A ring-shaped guard and nozzle surrounds each flank propeller of an underwater vehicle; as the widest part of the vehicle, it meets quays and decks first. Measured aft from the motor housing's end, the propeller sweeps 117.3 mm in diameter, centred at 42 mm. Four support arms, 7.94 mm thick and centred at 10 mm, end on a 127.4 mm circle at 45° to the horizontal, each with a radial M3 thread. Behind the propeller stands a horizontal trim vane, 8 mm thick, from 89 to 172 mm. It is 112 mm wide in front, widens by 0.6° a side, and has an M4 thread in each edge at 110 mm. The duct holds it there. Allow for 150 N along the axis. The propeller's axis lies 70 mm from the hull's side and 182 mm from the vehicle's middle, and the vehicle is to be no more than 500 mm wide, so keep the outside within 136 mm. It works in sea water, and 600 a year are needed.

600 a year and a shape that draws well point to moulding. PA6-GF30 is tough enough for knocks and needs no coating.

The ring is 80 mm long. Its bore narrows all the way from 128.2 to 113 mm, so one core leaves through the front, and the flow speeds up toward the exit. The outside is widest 18 mm behind the housing, just under 136 mm, which leaves 2 mm to the hull, and falls away both ways. The mould parts there. Walls are about 3 to 4 mm.

Four countersunk M3 screws enter the support arms, with 0.3 mm between arm tip and bore. Shared by four, 150 N is 38 N each. On the 1.5 mm of straight hole under the countersink that is about 8 MPa.

Two lugs, 18 mm wide and 3.2 mm thick at the root, run 36 mm past the exit and take the vane's edges. Their inner faces open aft at 0.6°, which gives the mould its draft and matches the vane's taper. Each has a 4.5 mm hole for the vane's screw.

The model, in OpenSCAD:

```openscad
// Duct. z runs forward along its axis from the motor housing's end, so all that lies aft of it is negative; the vane lies in the XZ plane.

$fn = 180;

SAG = 0.005;  // of the facets of a rounded corner
DRAFT = 0.6;  // of moulded walls
SLOPE = tan(DRAFT);
CLEARANCE_3 = 3.4;  // ISO 273 holes
CLEARANCE_4 = 4.5;
HEAD_SUNK = 0.2;  // a countersunk head lies so far under the face

FLANGE_T = 6;
SPIDER_T = 7.94;
DIAGONALS = [45, 135, 225, 315];
SPIDER_Z = -FLANGE_T - SPIDER_T;
DUCT_D = 136;
DUCT_EXIT_D = 120;
DUCT_LIP = -3;
DUCT_WAIST = -20;
DUCT_END = -83;
DUCT_BORE = 128;
DUCT_EXIT_BORE = 113;
LUG_W = 18;
LUG_T = 3.2;
LUG_END = -119;
VANE_SCREW_Z = -110;
VANE_W = 112;
DUCT_SCREW_R = DUCT_D / 2 - 0.55;
LUG_FACE = VANE_W / 2 + LUG_T - (DUCT_END - VANE_SCREW_Z) * SLOPE;

// (diameter, z) corners; a third number rounds that corner
DUCT_SECTION = [
    [DUCT_EXIT_BORE, DUCT_END],
    [DUCT_EXIT_D, DUCT_END, 1.5],
    [DUCT_D, DUCT_WAIST, 50],
    [DUCT_D - 2, DUCT_LIP, 1.6],
    [DUCT_BORE + 0.2, DUCT_LIP, 1],
    [DUCT_BORE - 0.2, DUCT_WAIST, 50]
];

// The arc that rounds corner p between its neighbours a and b.
function arc(p, a, b, r) =
    let (
        u = (a - p) / norm(a - p),
        v = (b - p) / norm(b - p),
        half = acos(u * v) / 2,
        centre = p + (u + v) / norm(u + v) * r / sin(half),
        start = p + u * r / tan(half) - centre,
        turn = 180 - 2 * half,
        side = sign(cross(p - a, b - p)),
        steps = ceil(turn / (2 * acos(1 - SAG / r)))
    )
    [for (i = [0 : steps])
        let (t = side * turn * i / steps)
        centre + [start.x * cos(t) - start.y * sin(t), start.x * sin(t) + start.y * cos(t)]];

function xy(corner) = [corner[0], corner[1]];

// A flat shape through (x, y) corners; a third number rounds that corner.
module outline(corners) {
    n = len(corners);
    polygon([
        for (i = [0 : n - 1])
            let (c = corners[i])
            each is_undef(c[2])
                ? [xy(c)]
                : arc(xy(c), xy(corners[(i + n - 1) % n]), xy(corners[(i + 1) % n]), c[2])
    ]);
}

// A turned piece's half section through (diameter, z) corners.
module half_section(corners) {
    outline([for (c = corners) [c[0] / 2, c[1], c[2]]]);
}

// A place on a turned piece that looks away from its axis.
module radial(z, angle, radius) {
    rotate([0, 0, angle])
        translate([radius, 0, z])
            rotate([0, 90, 0])
                children();
}

module plain(d, depth, proud = 1) {
    translate([0, 0, -depth])
        cylinder(d = d, h = depth + proud);
}

module countersunk(screw, d, depth, proud = 1) {
    sink = 2.24 * screw + 2 * HEAD_SUNK;
    rotate_extrude()
        half_section([
            [0, -depth], [d, -depth], [d, (d - sink) / 2],
            [sink, 0], [sink, proud], [0, proud]
        ]);
}

// The vane widens aft by the draft of the lugs that hold it.
function vane_edge(z) = VANE_W / 2 + (DUCT_END - z) * SLOPE;

module duct_lug() {
    root = DUCT_END + 3;
    half = LUG_W / 2;
    intersection() {
        rotate([90, 0, 0])
            linear_extrude(2 * LUG_W, center = true)
                outline([
                    [vane_edge(root), root],
                    [vane_edge(LUG_END), LUG_END],
                    [VANE_W + LUG_T - vane_edge(LUG_END), LUG_END],
                    [VANE_W + LUG_T - vane_edge(root), root]
                ]);
        rotate([90, 0, 90])
            linear_extrude(DUCT_D)
                outline([
                    [-half - 0.4, root],
                    [half + 0.4, root],
                    [half, LUG_END, half - 1],
                    [-half, LUG_END, half - 1]
                ]);
    }
}

module duct_moulding() {
    rotate_extrude()
        half_section(DUCT_SECTION);
    for (a = [0, 180])
        rotate([0, 0, a])
            duct_lug();
}

difference() {
    duct_moulding();
    for (a = DIAGONALS)
        radial(SPIDER_Z + SPIDER_T / 2, a, DUCT_SCREW_R)
            countersunk(3, CLEARANCE_3, 5);
    for (a = [0, 180])
        radial(VANE_SCREW_Z, a, LUG_FACE)
            plain(CLEARANCE_4, 4);
}
```
